- Closes one end of a shallow channel on the front of a steel tower. A flexible band slides in the channel, round a roller just inside its end.
- Datum: midway between two M4 threads in the tower's face, 40 mm apart on a vertical line.
- The channel is formed by two cover strips that stand 3 mm off the face. Inside it is 71 mm high at the strips and widens to 81 mm at the tower's face, centred on the datum. The strips end 6 mm inboard of the thread line.
- The tower's side edge is 7.5 mm outboard of the same line. It is a bend of 3.2 mm outside radius, so the face is flat only to 4.3 mm outboard.
- Loads are only knocks and wiping.
- It is in plain view, and is splashed with sauce and wiped many times a day.
- Each machine has two: 600 a year.

A plain plate fills the channel's end. Its thickness is the channel's depth, 3 mm. It is 76 mm high and so covers the opening but for a sliver, at most 2.5 mm high, at each slanted edge.

Between the strips and the tower's edge there are 13.5 mm. A width of 9.5 mm leaves 0.5 mm to the strips and 3.5 mm to the edge, and is wide enough for the 7 mm head of an M4 screw. Two 4.5 mm holes match the threads, 20 mm either side of the middle.

The holes are off the middle of the width: the plate reaches 5.5 mm inboard of them, but only 4 mm outboard. With 5.5 mm on both sides it would run 1.2 mm past the flat face. Over the bend its edge would stand up to 0.23 mm clear, a gap that takes in sauce and that a cloth can't reach. At 4 mm the edge lies 0.3 mm inside the flat face, more than the 0.25 mm that the plate can shift on its screws, and the plate still carries the whole screw head.

Turned end for end, the plate fits the other side of the tower, again with its short side outboard, so one piece serves both. Fitted the wrong way round, it leaves 2 mm to the strips instead of 0.5 mm, which the fitter can see.

I use stainless 304, cut by laser from sheet. At 600 a year a stamping die would not pay. The corners have a 1 mm radius, and tumbling dulls the edges that a cloth would catch on.

The model, in FreeCAD:

```python
"""Strip end cap."""

import FreeCAD as App
import Part
from FreeCAD import Vector

END_CAP = (9.5, 76, 3)
END_CAP_OUT = 4  # from the line of the holes to the outer edge (+x), which stays on the flat of the tower's face
END_SCREW_Z = 20
CLEAR = {3: 3.4, 4: 4.5, 5: 5.5, 6: 6.6}


def make_end_cap():
    length, width, height = END_CAP
    cap = Part.makeBox(length, width, height, Vector(END_CAP_OUT - length, -width / 2, 0))
    corners = [e for e in cap.Edges if e.BoundBox.ZLength > height / 2]
    cap = cap.makeFillet(1, corners)
    screws = [Part.makeCylinder(CLEAR[4] / 2, height, Vector(0, y, 0)) for y in (-END_SCREW_Z, END_SCREW_Z)]
    return cap.cut(screws)


end_cap = make_end_cap()

result = end_cap
Part.show(result)
```
